A rubber ring seals the spindle of a water valve, and this part holds it down. Distances are from the rim of the valve's neck, positive toward the handle.

The neck has a 13/16-28 thread from 0 to -4.2 mm; the valve's barrel begins at -6.5. The ring lies on the rim round a 10 mm spindle that turns and slides. Fitted, it is 19.35 mm across. Its back is a cone rising 0.27 mm per mm of diameter toward a flat top, 13.8 mm across, which stands 3.95 mm above the rim when free. It needs 0.45 mm of squeeze, and 0.3 mm more when someone cures a drip with a spanner.

The handle's underside comes down to 8.2 mm. Water pressure and a spindle wound hard open push outward with up to 800 N. The ring keeps this part dry, in a damp bathroom. 500,000 a year.

Since it stays dry, the nut can be free-cutting C360 brass. It is turned, bored, threaded and parted from 15/16 in hexagon bar in one set-up, then chromed.

Fitted, it reaches from -4.5 to 4.9 mm. That leaves 2 mm to the barrel for retightening and 3.3 mm to the handle. The 23.8 mm hexagon leaves 1.6 mm of wall over the thread at its flats.

The thread is 5.6 mm long, 1.1 mm more than the neck enters, so the extra 0.3 mm never runs out of thread. About 3 mm of full thread engages. At half its area in shear, roughly 95 mm², 800 N gives 8 MPa.

Beyond the thread a 19.7 mm bore lets the ring in. A cone then narrows to 13.8 mm, matching the ring's back and driving the rubber onto the spindle. The flat end stands 3.5 mm above the rim, which gives the 0.45 mm squeeze. Its 10.2 mm hole clears the spindle by 0.1 mm all round, too little for the rubber to creep through easily.

The part in FreeCAD (millimetres):

```python
"""Packing nut. Z = 0 is its open end, which sits at -4.5 mm from the neck's rim when fitted; +Z points toward the handle."""

import math

import FreeCAD as App
import Part
from FreeCAD import Vector

NECK_D = 20.64
EDGE = 0.3  # broken edges
GLAND_L = 9.4
GLAND_AF = 23.8
GLAND_CORNERS = 26.2
COLLAR_D, COLLAR_H, HEX_FROM, HEX_TO, CROWN_D, STEP_D, STEP_H = 23, 0.7, 1.8, 6.1, 17, 16.2, 0.8
GLAND_THREAD, GLAND_BORE, GLAND_DEPTH = 5.6, 19.7, 6.4  # thread to spare for retightening
POCKET_D, POCKET_DEPTH, GLAND_HOLE = 13.8, 8, 10.2
GLAND = [(0, COLLAR_D - 2 * EDGE), (EDGE, COLLAR_D), (COLLAR_H, COLLAR_D), (HEX_FROM, GLAND_CORNERS), (HEX_TO, GLAND_CORNERS),
         (GLAND_L - STEP_H, CROWN_D), (GLAND_L - STEP_H, STEP_D), (GLAND_L - EDGE, STEP_D), (GLAND_L, STEP_D - 2 * EDGE)]
POCKET = [(GLAND_DEPTH, GLAND_BORE), (POCKET_DEPTH, POCKET_D), (POCKET_DEPTH, GLAND_HOLE), (GLAND_L, GLAND_HOLE)]


def turned(outline):
    """Revolves an outline of (height, diameter) points about Z."""
    points = [(outline[0][0], 0), *outline, (outline[-1][0], 0)]
    # The seam runs through the middle of a flat, clear of the hexagon's corners
    profile = Part.makePolygon([Vector(0, d / 2, a) for a, d in points + points[:1]])
    return Part.Face(profile).revolve(Vector(0, 0, 0), Vector(0, 0, 1), 360)


corner_r = GLAND_AF / 2 / math.cos(math.pi / 6)
corners = [Vector(corner_r * math.cos(i * math.pi / 3), corner_r * math.sin(i * math.pi / 3), 0) for i in range(6)]
hexagon = Part.Face(Part.makePolygon(corners + corners[:1]))

nut = hexagon.extrude(Vector(0, 0, GLAND_L))
nut = nut.common(turned(GLAND))
nut = nut.cut(turned([(0, NECK_D), (GLAND_THREAD, NECK_D), (GLAND_THREAD, GLAND_BORE), *POCKET]))

result = nut
Part.show(result)
```
